This piece carries a stack of circuit boards and leads 30 W from the power board into a housing floor. Datum: the rear face of the motor shield's spigot, x rearwards, y sideways from the middle; heights from the power board's underside.

- Board fixings, M3 with 6 mm studs or screws: (14, ±18.5), (56, ±18.5), (120, −18.5), (133, 18.5), (147, −18.5).
- Transistors: over x 66 to 110, on a soft pad 1.5 thick, to be squeezed to 1.2.
- Solder tails elsewhere: allow 3.
- Floor: 12 below the board, up to 0.5 off; 46 wide, corner radii 1.5. M4 screws come up through it at x 59, 116 and 138, y 0.
- Two 4 mm pins project 15 from the shield at y ±10, 6 below the board. While the stack is plugged up, the motor stands on its flange and the stack stands upright on the shield; these pins alone keep it from toppling.

The housing slides over the stack from behind. Build rate: 400 a year.

Flat faces at several heights and few pieces point to milling from 6061 bar. It is 45 wide, 12 thick and 150.3 long. Through the 10.8 mm under the pad, 30 W costs only about 1 K.

The top has three levels. Lands 7 wide and a solid block at the shield end touch the board. The pad's field lies 1.2 lower, which sets its squeeze. The rest is 3.5 down, clear of the solder tails.

The block holds the pin holes, 5 across and 16 deep. Their 0.5 of float each way lets the three M4 screws pull the bar flat on the floor wherever that lies; tight holes would hold it off. Until the screws are in, that play over 15 of pin lets the upright stack lean about 10 at its top, so a hand must steady it while it is plugged up and guide it into the housing. Chamfers of 2 on the lower edges clear the floor's 1.5 radii and help the housing slide on.

CAD program (build123d, mm):

```python
"""Heat sink. z = 0 is the underside of the power board.

x runs towards the shield, whose spigot's rear face is at x = 94: a place in the brief is 94 less the program's x.
X_HOUSING, X_SHIELD, X_BACK and X_BOARDS are stations from the motor's mounting face; FLOOR_Z, POWER_BOARD_Z and the heights in STACK_PINS count from the motor's axis.
"""

import math
from build123d import *

FLANGE_T = 12
HOUSING_L = 190
SHIELD_T = 6
LEAD_IN = 0.5  # chamfer of bores and spigots
TAP_DRILL = {2.5: 2.05, 3: 2.5, 4: 3.3, 5: 4.2}
PITCH = {2.5: 0.45, 3: 0.5, 4: 0.7, 5: 0.8}
X_HOUSING = -FLANGE_T
X_SHIELD = X_HOUSING - HOUSING_L
BACK_SPIGOT_L = 3
STACK_PINS = [(-10, -38.5), (10, -38.5)]  # they keep the board stack upright on the shield while it is plugged up and the housing goes over it
X_BACK = X_SHIELD - SHIELD_T - BACK_SPIGOT_L
STUD_THREAD = 7
FLOOR_Z = -44.5
X_BOARDS = -305
POST_Y = 18.5
POSTS = [(-39, POST_Y), (-26, -POST_Y), (38, POST_Y), (38, -POST_Y)]  # standoffs between the boards
END_FIXINGS = [(-53, -POST_Y), (80, POST_Y), (80, -POST_Y)]  # screws at the power board's ends
SINK_FROM, SINK_BLOCK, SINK_GAP = -56.5, 76.5, 0.2  # its rear end; where it rises to full height; its play to the shield
SINK_W, SINK_T, SINK_RELIEF, SINK_LAND = 45, 12, 3.5, 7
SINK_CHAMFER = 2  # clears the fillets of the housing's floor, and leads the sink in
SINK_PIN_HOLE, SINK_PIN_DEPTH = 5, 16  # loose on the stack pins, so that the screws draw the sink flat on the floor as extruded
PAD_FROM = -16
PAD_TO = 28
PAD_GAP = 1.2
SINK_SCREWS = (-44, -22, 35)
SINK_TO = X_BACK - X_BOARDS - SINK_GAP
POWER_BOARD_Z = FLOOR_Z + SINK_T
DOWN = (Align.CENTER, Align.CENTER, Align.MAX)


def drill_depth(size, thread):
    """The full diameter of a tap drill goes two pitches past the thread."""
    return thread + 2 * PITCH[size]


def tapped(size, thread):
    """A blind tapped hole down from z = 0: thread, tap drill and its point."""
    r, deep = TAP_DRILL[size] / 2, drill_depth(size, thread)
    with BuildPart(mode=Mode.PRIVATE) as hole:
        revolve(section([(0, 0), (size / 2, 0), (size / 2, -thread), (r, -thread), (r, -deep), (0, -deep - r * math.tan(math.radians(20)))]), Axis.Z)
    return hole.part


def drilled(d, deep):
    """A blind hole down from z = 0, with the drill's point."""
    with BuildPart(mode=Mode.PRIVATE) as hole:
        revolve(section([(0, 0), (d / 2, 0), (d / 2, -deep), (0, -deep - d / 2 * math.tan(math.radians(20)))]), Axis.Z)
    return hole.part


def section(points):
    """Half of a turned piece, as (radius, z)."""
    with BuildSketch(Plane.XZ, mode=Mode.PRIVATE) as half:
        Polygon(*points, align=None)
    return half.sketch


def sink_lands():
    """The lands that carry the power board, out to the bar's edges, and the block at its front: x0, y0, x1, y1."""
    inner = POST_Y - SINK_LAND / 2
    lands = [(x - SINK_LAND / 2, *((inner, x + SINK_LAND / 2, SINK_W / 2) if y > 0 else (-SINK_W / 2, x + SINK_LAND / 2, -inner))) for x, y in POSTS + END_FIXINGS if x < SINK_BLOCK]
    return [*lands, (SINK_BLOCK, -SINK_W / 2, SINK_TO, SINK_W / 2)]


def sink_outline():
    with BuildSketch(mode=Mode.PRIVATE) as outline:
        with Locations(((SINK_FROM + SINK_TO) / 2, 0)):
            Rectangle(SINK_TO - SINK_FROM, SINK_W)
        chamfer(outline.vertices().group_by(Axis.X)[0], SINK_CHAMFER)
    return outline.sketch


SINK_PIN_HOLES = [(SINK_TO, y, z - POWER_BOARD_Z) for y, z in STACK_PINS]

with BuildPart() as sink:
    extrude(sink_outline(), amount=SINK_T, dir=(0, 0, -1))
    chamfer(sink.faces().sort_by(Axis.Z)[0].edges(), SINK_CHAMFER)
    for depth, floors in ((PAD_GAP, sink_lands()), (SINK_RELIEF, [*sink_lands(), (PAD_FROM, -SINK_W / 2, PAD_TO, SINK_W / 2)])):
        with BuildSketch():
            add(sink_outline())
            for x0, y0, x1, y1 in floors:
                with Locations(((x0 + x1) / 2, (y0 + y1) / 2)):
                    Rectangle(x1 - x0, y1 - y0, mode=Mode.SUBTRACT)
        extrude(amount=depth, dir=(0, 0, -1), mode=Mode.SUBTRACT)
    with Locations(*POSTS, *END_FIXINGS):
        add(tapped(3, STUD_THREAD), mode=Mode.SUBTRACT)
    with Locations(*[(x, 0) for x in SINK_SCREWS]):
        Hole(4 / 2)  # M4
    with Locations(*SINK_PIN_HOLES), Locations(Plane.YZ):
        add(drilled(SINK_PIN_HOLE, SINK_PIN_DEPTH), mode=Mode.SUBTRACT)
        Cone(SINK_PIN_HOLE / 2, SINK_PIN_HOLE / 2 + LEAD_IN, LEAD_IN, align=DOWN, mode=Mode.SUBTRACT)

result = sink.part
```
